A caretaker unlocks a clear flap on an outdoor car charger to reset its breaker. Design the frame that surrounds the breaker's nose and shuts off the live space. Datum: window centre on the cover's outer face, z outward (mm).

- Cover: 3 thick, opening 85 × 90, hinge holes 5.4 × 7 at (±40, 58.5). Eight 6.2 mm bosses, for 2.9 mm tapping screws from behind, end at z −11: (±21, 73.5), (±21, −56.5), (±52, 35.5), (±52, −18.5). A 1.5 mm foam gasket behind the cover is pressed to 1.
- Breaker nose: 35.6 × 45 about (18, 14.5), reaching z 0.
- Module places beside it: x −18 to 0 stays closed; x −36 to −18 takes a snap-in blank.
- Flap: 3 mm knurled pins at x ±40, y 58.5, z 6. Its soft foam (35 kPa) ends at z 11 and needs 0.6 of squeeze.
- Lock cam: radius 14 about (0, −29.5), front at z 0.8, wing to z −5.8; held when upright. A flat cap may close its space behind.

IP54; 20,000 a year.

The frame has to seal against both cover and flap, locate on the breaker and hold a lock. Injection-moulded PC-ABS V0 gives all of that in one flame-retardant piece.

Eight cups with 2 mm floors land on the cover's bosses. That hard stop puts the flange at z −4 and leaves the gasket exactly 1 mm.

The flap's foam meets a bead only 1.2 mm wide, topped at z 11.6. Its force is about 328 mm × 1.2 mm × 35 kPa = 14 N; the whole 3 mm rim would push 2.5 times as hard and bow the flap more.

The breaker's slot is 36.3 × 46 mm, with a 45° lead-in behind to guide the nose. Two scored strips, ribbed behind, close the next place.

At the lock the floor drops 6 mm to clear the cam's wing. A 2 mm arch holds the cam. It is open behind, so the mould's core can form it without a slide. The flat cap must then be glued over that opening, or a tool pushed under the arch could reach live parts. Hinge holes of 2.97 mm grip the pins.

The part in build123d (millimetres):

```python
"""Window frame.

The origin is at the window's centre, but z = 104 here is the cover's outer face, the brief's z 0.
"""

from collections import namedtuple
from math import radians, tan
from build123d import *

DEPTH = 123
WALL, SKIN, THIN = 3, 2.5, 2  # thickness of the well's rim, of the flange, of the floors, cups and arch
DRAFT = 1
PLAY = 0.3
PIN_TIGHT = 0.03  # press fit of the hinge pins in their holes, where the pins' knurls hold them
Screw = namedtuple("Screw", "d head high pilot clear boss")
ST29 = Screw(2.9, 5.5, 2.4, 2.3, 3.3, 6.2)
BOSS_Z = 93  # ends of the bosses behind the cover
WELL = (78, 83, 4)
FRAME_Z, FLOOR_Z, POCKET_Z, RIM_Z, FLAP_Z = 100, 103, 97, 114.6, 119
BEAD = (1.4, 2.6)
BEAD_H = 1
FLANGE = (96, 119, 8)
FLANGE_Y = 8.5
FRAME_SCREWS, FRAME_EAR_R = [(s * x, FLANGE_Y + t * y) for x, y in ((21, 65), (52, 27)) for s in (-1, 1) for t in (-1, 1)], 7  # two on each side of the gasket
MODULE, SLOT_H, SLOT_Y, POCKET_Y = 18, 46, 14.5, -19  # DIN 43880 cover window
FLAP_PIVOT = (58.5, 110)
FLAP_PIN = (3, 8)
LUG_X, LUG_W, LUG_R = 40, 4.4, 3
LOCK_Y = -29.5
LOCK_L = 14
KEEPER_R = 19
KEEPER_Z = FLAP_Z - LOCK_L - 0.2
CUT, KEEP = Mode.SUBTRACT, Mode.INTERSECT
ON_BASE = (Align.CENTER, Align.CENTER, Align.MIN)
ABOVE = (Align.CENTER, Align.MIN)
level, side = Plane.XY.offset, Plane.YZ.offset


def peg(d, z0, z1, draft=0, mode=Mode.ADD):
    """A round boss or hole, d across at z0, that widens by its draft toward z1."""
    radii = (d / 2, d / 2 + abs(z1 - z0) * tan(radians(draft)))
    with Locations((0, 0, min(z0, z1))):
        if draft:
            Cone(*(radii if z1 > z0 else radii[::-1]), abs(z1 - z0), align=ON_BASE, mode=mode)
        else:
            Cylinder(d / 2, abs(z1 - z0), align=ON_BASE, mode=mode)


def block(w, y0, y1, z0, z1, mode=Mode.ADD):
    """A block, w wide about x = 0."""
    with Locations((0, (y0 + y1) / 2, (z0 + z1) / 2)):
        Box(w, abs(y1 - y0), abs(z1 - z0), mode=mode)


def rounded(size, z=0, y=0, x=0, grow=0):
    """A rectangle (width, height, corner radius), grown all round."""
    with BuildSketch(level(z)) as sketch, Locations((x, y)):
        RectangleRounded(size[0] + 2 * grow, size[1] + 2 * grow, size[2] + grow)
    return sketch.sketch


foot = -WELL[1] / 2
with BuildPart() as frame:
    with BuildSketch(level(FRAME_Z)):  # flange behind the cover
        add(rounded(FLANGE, y=FLANGE_Y))
        with Locations(*FRAME_SCREWS):
            Circle(FRAME_EAR_R)
    extrude(amount=-SKIN)
    extrude(rounded(WELL, FRAME_Z, grow=WALL + 0.25), RIM_Z - FRAME_Z, taper=DRAFT)
    extrude(rounded((WELL[0], POCKET_Y - foot, 1), FRAME_Z, (POCKET_Y + foot) / 2, grow=THIN), POCKET_Z - THIN - FRAME_Z)
    with BuildPart(mode=CUT):  # the well, deeper at the lock
        extrude(rounded(WELL, RIM_Z), POCKET_Z - RIM_Z, taper=DRAFT)
        block(WELL[0], POCKET_Y, WELL[1], POCKET_Z, FLOOR_Z, CUT)
    extrude(rounded((WELL[0] - 1, -foot - POCKET_Y - THIN, 3), FRAME_Z - SKIN, (POCKET_Y + THIN - foot) / 2), FLOOR_Z - THIN - FRAME_Z + SKIN, taper=DRAFT, mode=CUT)
    for r, z0, z1, mode in ((KEEPER_R, POCKET_Z - THIN, KEEPER_Z + THIN, Mode.ADD), (KEEPER_R - 1.6, POCKET_Z - THIN, KEEPER_Z, CUT)):
        with BuildSketch(level(z0)):  # arched keeper over the cam, walled down to the cap that shuts it
            with Locations((0, LOCK_Y)):
                Circle(r)
            with Locations((0, POCKET_Y - 0.5 * (mode == CUT))):
                Rectangle(2 * r, r, align=ABOVE, mode=KEEP)
        extrude(amount=z1 - z0, taper=DRAFT, mode=mode)
    with Locations((MODULE, SLOT_Y)):
        block(2 * MODULE + PLAY, -SLOT_H / 2, SLOT_H / 2, FRAME_Z, FLOOR_Z, CUT)
    extrude(rounded((2 * MODULE + PLAY, SLOT_H, 0.1), FLOOR_Z - THIN, SLOT_Y, MODULE, 1), 1, taper=45, mode=CUT)  # lead-in for the breaker
    for x in (-MODULE / 4, -3 * MODULE / 4):  # a rib behind each strip
        extrude(rounded((1.5, SLOT_H + 6, 0.5), FLOOR_Z - THIN, SLOT_Y + 2, x), FRAME_Z - SKIN - FLOOR_Z + THIN, taper=DRAFT)
    with BuildSketch(level(RIM_Z)):  # a narrow bead keeps the seal's force low
        add(rounded(WELL, grow=BEAD[1]))
        add(rounded(WELL, grow=BEAD[0]), mode=CUT)
    extrude(amount=BEAD_H)
    with Locations((-1.5 * MODULE, SLOT_Y)):
        block(MODULE, -SLOT_H / 2, SLOT_H / 2, FRAME_Z, FLOOR_Z, CUT)
    with Locations((-MODULE / 2, SLOT_Y)):  # scores of two blanking strips
        block(0.6, -SLOT_H / 2, SLOT_H / 2, FLOOR_Z - 0.6, FLOOR_Z, CUT)
        for s in (1, -1):
            block(MODULE, s * SLOT_H / 2, s * (SLOT_H / 2 - 0.6), FLOOR_Z - 0.6, FLOOR_Z, CUT)
    for x in (-LUG_X, LUG_X):  # hinge lugs
        with BuildPart():
            with BuildSketch(side(x)), Locations(FLAP_PIVOT):
                Circle(LUG_R)
                Polygon((-LUG_R, 0), (-LUG_R - 0.2, -10), (LUG_R + 0.2, -10), (LUG_R, 0), align=None)
                Circle((FLAP_PIN[0] - PIN_TIGHT) / 2, mode=CUT)
            extrude(amount=LUG_W, both=True)
            extrude(rounded((LUG_W + 0.3, 4 * LUG_R, 1), FRAME_Z, FLAP_PIVOT[0], x), RIM_Z - FRAME_Z, taper=DRAFT, mode=KEEP)
    with Locations(*FRAME_SCREWS):  # cups over the cover's bosses
        peg(ST29.boss + 0.6 + 2 * THIN, BOSS_Z - THIN, FRAME_Z, DRAFT)
        peg(ST29.boss + 0.6, BOSS_Z, FRAME_Z, DRAFT, CUT)
        Hole(ST29.clear / 2, DEPTH)

result = frame.part
```
